The hub turns an encoder's glass disc with the motor shaft and must come off again for service. Distances run rearwards from the end face of the shaft's tail.

The tail has a 1:10 tapered socket, 9.25 mm at its mouth and 11 mm deep, with an M4 thread 7 mm deep behind it. Two bearings of 12 mm bore sit at 3.3 to 8.3 and 10.3 to 15.3 mm, with a spacer between them and a 1 mm circlip in front. The housing round them has an 18.5 mm opening that ends at 16.5 mm. The disc has a 16 mm bore, is 1 mm thick with its front face at 19 mm, and is shifted to centre its tracks before its glue cures. A 1.5 mm ring magnet, 24 × 16 mm, lies behind it. A fixed board begins at 22.7 mm, with an 11 mm hole on the axis for tools.

It works at up to 110 °C. 12,000 a year.

Taper and bearing seat have to run true to each other, so both are turned in one chucking, from 303 stainless, which cuts freely and does not rust in the socket. The bearing seat is then ground to 12.01 mm for a light press. For this the hub is held by its taper in a socket that runs true, as the last cut decides how true the seat is to the taper.

A 14.5 mm shoulder stops the bearings, and a groove for the circlip holds them from the front. Behind it a 24 mm flange carries the disc, 0.7 mm clear of the housing. The spigot is 15.7 mm, which leaves the disc 0.3 mm of play for centring. It ends at 22 mm, 0.7 mm short of the board.

An M4 screw through the middle draws the taper tight; its head seats 13.5 mm deep in the hub. A 1:10 taper holds by friction when the screw is slackened. The counterbore's mouth therefore has an M10 thread: a screw with a pin end pushes there on the slack M4 head and pulls the hub out.

CAD program (OpenSCAD, mm):

```openscad
/*
Encoder hub. An M10 screw in its back, set against the slackened centre screw, draws the hub out of its taper.

Drawn about z: the end face of the shaft's tail is at z = -150, and rearwards is -z.
*/

$fn = 96;
eps = 0.01;

TAP_DRILL_M10 = 8.5;
CLEAR_M4 = 4.3;
HUB_BEARING = [12, 21, 5, 14.9];
HUB_CLIP = [11.5, 1, 1.8, 3.3];
TAIL_Z = -150;
JOURNAL_FIT = 0.01;
TAPER_D = 9.25;  // encoder taper 1:10
TAPER_L = 10;
SPRING_Z = -152;
SPRING_T = 0.3;
BODY_FRONT = SPRING_Z - SPRING_T;
HUB_BEARING_Z = BODY_FRONT - 1;
HUB_GAP = 2;
HUB_SHOULDER_Z = HUB_BEARING_Z - 2 * HUB_BEARING[2] - HUB_GAP;
BODY_BOSS_Z = HUB_SHOULDER_Z - 1.2;
HUB_SHOULDER_D = 14.5;
HUB_D = 24;
HUB_FLANGE_Z = BODY_BOSS_Z - 0.7;
HUB_HEAD_Z = -158.5;
DISC_BORE = 16;
DISC_T = 1;
DISC_Z = -169;
DISC_PLAY = 0.3;  // room to centre the disc by its tracks
COUNTER_T = 1.5;  // the turn counter's magnet

THREAD_FORCING = 5;  // depth
HUB_REAR = DISC_Z - DISC_T - COUNTER_T - 0.5;
HUB_TAPER = TAPER_D + 0.02;  // drawn tight by the centre screw
HUB_JOURNAL_D = HUB_BEARING[0] + JOURNAL_FIT;  // ground
HUB_JOURNAL_Z = TAIL_Z - 0.8;
HUB_BACK_D = DISC_BORE - DISC_PLAY;
HUB_CHAMFER = 0.3;

// Half a section, (radius, z), to revolve about the axis.
module hub_section() {
    polygon([
        [0, TAIL_Z + TAPER_L],
        [0, HUB_REAR],
        // disc seat
        [HUB_BACK_D / 2 - HUB_CHAMFER, HUB_REAR],
        [HUB_BACK_D / 2, HUB_REAR + HUB_CHAMFER],
        [HUB_BACK_D / 2, DISC_Z],
        // flange and shoulder
        [HUB_D / 2, DISC_Z],
        [HUB_D / 2, HUB_FLANGE_Z],
        [HUB_SHOULDER_D / 2, HUB_FLANGE_Z],
        [HUB_SHOULDER_D / 2, HUB_SHOULDER_Z],
        // journal
        [HUB_JOURNAL_D / 2, HUB_SHOULDER_Z],
        [HUB_JOURNAL_D / 2, HUB_JOURNAL_Z - HUB_CHAMFER],
        [HUB_JOURNAL_D / 2 - HUB_CHAMFER, HUB_JOURNAL_Z],
        // taper
        [HUB_TAPER / 2 + (TAIL_Z - HUB_JOURNAL_Z) / 20, HUB_JOURNAL_Z],
        [HUB_TAPER / 2 - TAPER_L / 20, TAIL_Z + TAPER_L]
    ]);
}

module clip_groove() {
    rotate_extrude()
        translate([HUB_CLIP[0] / 2, HUB_BEARING_Z])
            square([1, HUB_CLIP[1] + 0.1]);
}

module hub() {
    difference() {
        rotate_extrude() hub_section();
        clip_groove();

        // centre screw: clearance, and room for its head
        translate([0, 0, HUB_REAR - eps]) {
            cylinder(d = CLEAR_M4, h = TAIL_Z + TAPER_L - HUB_REAR + 2 * eps);
            cylinder(d = TAP_DRILL_M10, h = HUB_HEAD_Z - HUB_REAR + eps);
            // forcing thread
            cylinder(d = 10, h = THREAD_FORCING + eps);
        }
    }
}

hub();
```
